- Carries one wheel of a toy robot and turns it from the last gear. Two a robot, 300,000 a year.
- Datum: the robot's middle plane; positions run outward along the shaft; mm.
- Inner bearing: greased plastic bore, 2.63, from 12 to 17.85.
- Gear: bore 2.46, from 18 to 26.05. It is pressed on from the inner end and must stop in exactly that place.
- Outer bearing: plastic lid, inner face at 27, bore 2.65, from 27.4 to 29.2.
- Wheel: blind bore 2.46, from 29.5 to 33.5, pressed on last. The tyre's middle is at 32.
- End float of shaft and gear between the bearings: about 0.15 each way.
- Loads: 53 N across the shaft at the tyre if a child leans on the robot; 159 mN m if the wheel is held while the motor runs.
- 50 rpm, dry rooms.

The bores ask for 2.5 mm wire, 21 mm long, from 12.5 to 33.5. What the shaft must add is a stop for the gear: a collar 4 mm across and 0.8 thick at 26.05. Its other face runs 0.15 mm from the lid and limits the outward float, so no washer or clip is needed.

Cold heading suits that collar, which takes only about 1.2 mm of extra wire. Turned from 4 mm bar, about 60% of the shaft's section would become chips, 300,000 times a year.

C10C is soft enough to head and strong enough here. The tyre lies 3.7 mm outside the middle of the outer bearing, so bending reaches 53 × 3.7 / 1.53 = 128 MPa. The held wheel adds 159 / 3.07 = 52 MPa of shear.

Both ends have 0.3 chamfers to enter the press fits. Knurls rolled under gear and wheel carry the torque, and nickel plating keeps off rust. The wheel's knurl passes through the lid's 2.65 bore before the wheel is pressed on, so it may measure 2.6 at most over its crests, plating included.

The model, in CadQuery:

```python
"""Axle."""

import cadquery as cq

LEAD_IN = 0.3
AXLE_D = 2.5
AXLE_FROM = 12.5
AXLE_L = 21
COLLAR_D = 4
COLLAR_T = 0.8
END_FLOAT = 0.15
CASE_X = 27
COLLAR_X = CASE_X - END_FLOAT - COLLAR_T


def axle_profile():
    """(radius, z) from the inner end, with the collar that the output gear is pressed against."""
    r, collar = AXLE_D / 2, COLLAR_X - AXLE_FROM
    return [(0, 0), (r - LEAD_IN, 0), (r, LEAD_IN), (r, collar), (COLLAR_D / 2 - 0.2, collar), (COLLAR_D / 2, collar + 0.2), (COLLAR_D / 2, collar + COLLAR_T - 0.2),
            (COLLAR_D / 2 - 0.2, collar + COLLAR_T), (r, collar + COLLAR_T), (r, AXLE_L - LEAD_IN), (r - LEAD_IN, AXLE_L), (0, AXLE_L)]


# The knurls that the output gear and the wheel are pressed on are rolled, but drawn plain
result = cq.Workplane("XZ").polyline(axle_profile()).close().revolve(360, (0, 0), (0, 1))
```
